Fixed foot under a head that is cranked up and down by hand (-22 to +48 mm). It carries the lift gear and screens it. Datum: x from the rear face, y from the middle, z from the bench.

- Rails below: top z 19, y ±110; M4 at x 20 and 56, 4 mm dowels at x 30 and 88.
- 12 mm posts, ground to 11.95, at x 35.5, y ±72, in a bar underneath with M4 at x 15.5 and 55.5, y ±92.
- Gear bracket: M4 at x 25.5, y -18 and 36. A gear reaches down to z 19.6; the set is lowered 14.5 left of its place, then slid right.
- Crank shaft: right side, x 25.5, z 30.5, bush 8 mm.
- 8 mm hose at the rear: y -47, z 77, rides on the head.
- Two M4 screws (heads 7.6 mm) for the head's lower guide block, and their screwdriver, from the left: x 35.5, z 62 and 72.
- Head's shell: inside y ±119.7, x 100.8; lower edge z 42 at the rear, 43 at the front. Its drain floor, z 100, hangs over the front.
- Tipping load 30 N·m. Earth stud. 1,000 yearly.

One folded tray can be floor, screen and bearing plate together. I cut it from 2 mm DC01, fold up four walls and powder-coat it with the fits masked, and also a 10 mm spot round the earth stud on the inside of the rear wall, since powder would insulate its terminal. It measures 93 by 236 mm, which leaves about 1.7 mm inside the moving shell.

The rear and side walls end at z 90.5, where the shell's edge arrives at full lift. The front wall stops at 76, because the drain floor comes down to 78; that leaves a 15 mm gap there at full lift.

The posts pass through close 12 mm holes and so locate the bar below. The dowel holes are 4.1 mm, since the distance between two holes scatters from piece to piece. Their edges lie 2 mm from the side bends, where 2 mm sheet wants about 4, and folding would pull them out of round if they were cut to size; so I cut them at 3 mm and drill them to 4.1 in a jig after folding. The gear dips below the floor's top at z 21, so the floor has a window. It is 27 mm long across the machine because the gear set goes in to the left and slides right into the bush's hole.

The hose gets an open slot, 11 mm wide, whose lower end suits the lowest setting. A 9 mm slot in the left wall passes the two screws and the screwdriver.

The part in build123d (millimetres):

```python
"""Pedestal."""

from build123d import *

X, Y, Z = Vector(1, 0, 0), Vector(0, 1, 0), Vector(0, 0, 1)
SIDES = (1, -1)
DOWN = (Align.CENTER, Align.CENTER, Align.MAX)
CLEAR = {3: 3.4, 4: 4.5}  # clearance holes
FOOT_H = 4
RAIL_Y = 110
RAIL_H = 15
DOWEL_XS = (30, 88)
DOWEL_HOLE = 4.1  # over a pair of round dowels, with room for the scatter of their distance
RAIL_TOP = FOOT_H + RAIL_H
BASE_T = 2
DECK = RAIL_TOP + BASE_T
PEDESTAL_X0, PEDESTAL_X1, PEDESTAL_HALF = 6, 99, 118
PEDESTAL_TOP, PEDESTAL_FRONT_TOP = 90.5, 76
PEDESTAL_SCREW_XS, BASE_EARTH_AT = (20, 56), (40, 82)
ACCESS_W = 9  # a slot in the pedestal's left wall lets the lower guide block's screws and their driver through
LIFT_DOWN = 22
LIFT_X, WHEEL_Z = 25.5, 30.5
POST_X = 35.5
POST_Y = 72
POST_D = 12
BED_SCREW_GRID = (40, 184)
ARCH_SCREW_YS = (-18, 36)
GEAR_WINDOW = (16, 27, 4.5)  # in the pedestal's floor: along x, along y, middle y
BLOCK_SCREW = 5
BLOCK_ZS = (67, 147)
HOSE_Y = -47
HOSE_Z = 77
HOSE_SLOT = 11


def side(y):
    return Plane.XZ.offset(-y)


def front(x):
    return Plane.YZ.offset(x)


def plan(z):
    return Plane.XY.offset(z)


def facing(point, way, across=None):
    """A place whose z points along way."""
    return Location(Plane(origin=point, x_dir=across, z_dir=way))


def outline(plane, corners):
    """A polygon; a corner with a third number is rounded by that radius."""
    with BuildSketch(plane) as sketch:
        Polygon(*[tuple(c[:2]) for c in corners], align=None)
        for u, v, *radius in corners:
            if radius and radius[0]:
                fillet(sketch.vertices().sort_by_distance((u, v, 0))[0], radius[0])
    return sketch.sketch


def panel(plane, u0, u1, v0, v1, radius=0):
    return outline(plane, [(u0, v0, radius), (u1, v0, radius), (u1, v1, radius), (u0, v1, radius)])


def folded(plane, path, t):
    """The section of a sheet t thick that lies to the left of path, with square bends of inside radius t."""
    ways = [(Vector(b) - Vector(a)).normalized() for a, b in zip(path, path[1:])]
    near, far = [], []
    for k, point in enumerate(path):
        a, b = ways[max(k - 1, 0)], ways[min(k, len(ways) - 1)]
        turn = round(a.cross(b).Z)
        across = Vector(point) + Z.cross(a + b if turn else a) * t
        near.append((*point, {1: 2 * t, 0: 0, -1: t}[turn]))
        far.append((across.X, across.Y, {1: t, 0: 0, -1: 2 * t}[turn]))
    return outline(plane, near + far[::-1])


def holes(points, way, d, depth, lead_in=0):
    """Holes into the face that looks along way."""
    with Locations(*[facing(p, way) for p in points]):
        Cylinder(d / 2, depth, align=DOWN, mode=Mode.SUBTRACT)
        if lead_in:
            Cone(d / 2, d / 2 + lead_in, lead_in, align=DOWN, mode=Mode.SUBTRACT)


def grid(du, dv, u=0, v=0):
    return [(u + a * du / 2, v + b * dv / 2) for a in SIDES for b in SIDES]


POST_FEET = [(POST_X, s * POST_Y) for s in SIDES]
ARCH_FEET = [(LIFT_X, y) for y in ARCH_SCREW_YS]
BED_SCREWS = grid(*BED_SCREW_GRID, POST_X)
DOWELS = [(x, s * RAIL_Y) for s in SIDES for x in DOWEL_XS]
PEDESTAL_BUSH_OD = 8

t, x0, x1, y = BASE_T, PEDESTAL_X0, PEDESTAL_X1, PEDESTAL_HALF
relief, seam = 3 * t, t + 0.5
with BuildPart() as pedestal:
    extrude(folded(side(0), [(x0, PEDESTAL_TOP), (x0, RAIL_TOP), (x1, RAIL_TOP), (x1, PEDESTAL_FRONT_TOP)], t), y - relief, both=True)
    extrude(folded(front(x0 + relief), [(-y, PEDESTAL_TOP), (-y, RAIL_TOP), (y, RAIL_TOP), (y, PEDESTAL_TOP)], t), x1 - x0 - 2 * relief, dir=X)
    for s in SIDES:  # the side walls overlap the end walls at the corners
        extrude(panel(side(s * y), x0, x1, RAIL_TOP + relief, PEDESTAL_TOP), t, dir=-Y * s)
    for x, top in ((x0, PEDESTAL_TOP), (x1 - t, PEDESTAL_FRONT_TOP)):
        extrude(panel(front(x), seam - y, y - seam, RAIL_TOP + relief, top), t, dir=X)
    holes([(x, s * RAIL_Y, DECK) for x in PEDESTAL_SCREW_XS for s in SIDES] + [(*p, DECK) for p in ARCH_FEET + BED_SCREWS], Z, CLEAR[4], t)
    holes([(*p, DECK) for p in POST_FEET], Z, POST_D, t)  # the posts dowel the lift bed to it
    holes([(*p, DECK) for p in DOWELS], Z, DOWEL_HOLE, t)  # near the side bends: cut at 3, drilled to size after folding
    long, wide, middle = GEAR_WINDOW
    extrude(panel(plan(DECK), LIFT_X - long / 2, LIFT_X + long / 2, middle - wide / 2, middle + wide / 2, 2), t, dir=-Z, mode=Mode.SUBTRACT)
    holes([(LIFT_X, y, WHEEL_Z)], Y, PEDESTAL_BUSH_OD, t)
    with BuildSketch(front(x0)), Locations((HOSE_Y, PEDESTAL_TOP)):  # the drain hose comes down in it
        SlotCenterToCenter(2 * (PEDESTAL_TOP - HOSE_Z + LIFT_DOWN), HOSE_SLOT, rotation=90)
    extrude(amount=t, mode=Mode.SUBTRACT)
    with BuildSketch(side(-y)), Locations((POST_X, BLOCK_ZS[0])):
        SlotCenterToCenter(2 * BLOCK_SCREW, ACCESS_W, rotation=90)
    extrude(amount=t, dir=Y, mode=Mode.SUBTRACT)
    holes([(x0, *BASE_EARTH_AT)], -X, 4, t)

result = pedestal.part
```
